Under the steel deck of a flatbed vehicle, four equal stiffeners run lengthwise and carry the load to a cross support at each end.

- The deck is a 4 mm mild steel sheet, which rests on the supports. The stiffener lies against its underside.
- The supports' webs stand 1,110 mm apart, face to face.
- An equipment hood lies 61 mm below the sheet. On it stand two fan cowls, 140 mm wide and 42 mm high, midway between the inner two stiffeners. The stiffeners' centres are 260 mm apart.
- The four share 6,670 N spread over the deck. A heavy crate may also put all of it at mid-length, on two of them.
- Open air, rain and grit from the wheels.
- 600 a year.

The job is bending over 1.11 m within 61 mm of height, at low cost. A stock square tube does it with one saw cut. A flat bar on edge would be as stiff for its weight, but it tips sideways under an off-centre load and gives the deck a thin line to rest on.

The tube is 40 x 40 x 3 mm in S235, welded to the sheet. With the load spread, each rib takes 1,668 N x 1.11 m / 8 = 231 N m. Its section modulus is 4,660 mm³, so the stress is 50 MPa and the sag 1.5 mm. With everything on two ribs at mid-length the stress is 199 MPa, still below the yield of 235, and that leaves out the help of the sheet.

The length is 1,100 mm. This leaves 5 mm at each end, so the deck drops between the webs without fitting; the sheet carries the load over the gap. Below the rib, 21 mm stay free over the hood. The cowls reach higher than that, but the inner ribs pass them with 40 mm to spare on either side.

CAD program (build123d, mm):

```python
"""Deck rib. It runs along y, with +y to the front; the origin is in the middle of the tube, and the sheet lies on it at z = 20."""

from build123d import *

RIB = 40
SUPPORT_Y = 555


def prism(face, plane, z, mode=Mode.ADD):
    """Extrudes a flat outline on a plane, between two distances from it."""
    extrude(plane.offset(z[0]) * face, z[1] - z[0], dir=plane.z_dir, mode=mode)


def tube(w, h, wall, radius):
    with BuildSketch() as shape:
        RectangleRounded(w, h, radius)
        RectangleRounded(w - 2 * wall, h - 2 * wall, radius - wall, mode=Mode.SUBTRACT)
    return shape.sketch.faces()[0]


END = Plane(origin=(0, 0, 0), x_dir=(-1, 0, 0), z_dir=(0, 1, 0))  # (to the right, z) as seen from outside the front end

with BuildPart() as p:
    prism(tube(RIB, RIB, 3, 6), END, (5 - SUPPORT_Y, SUPPORT_Y - 5))

result = p.part
```
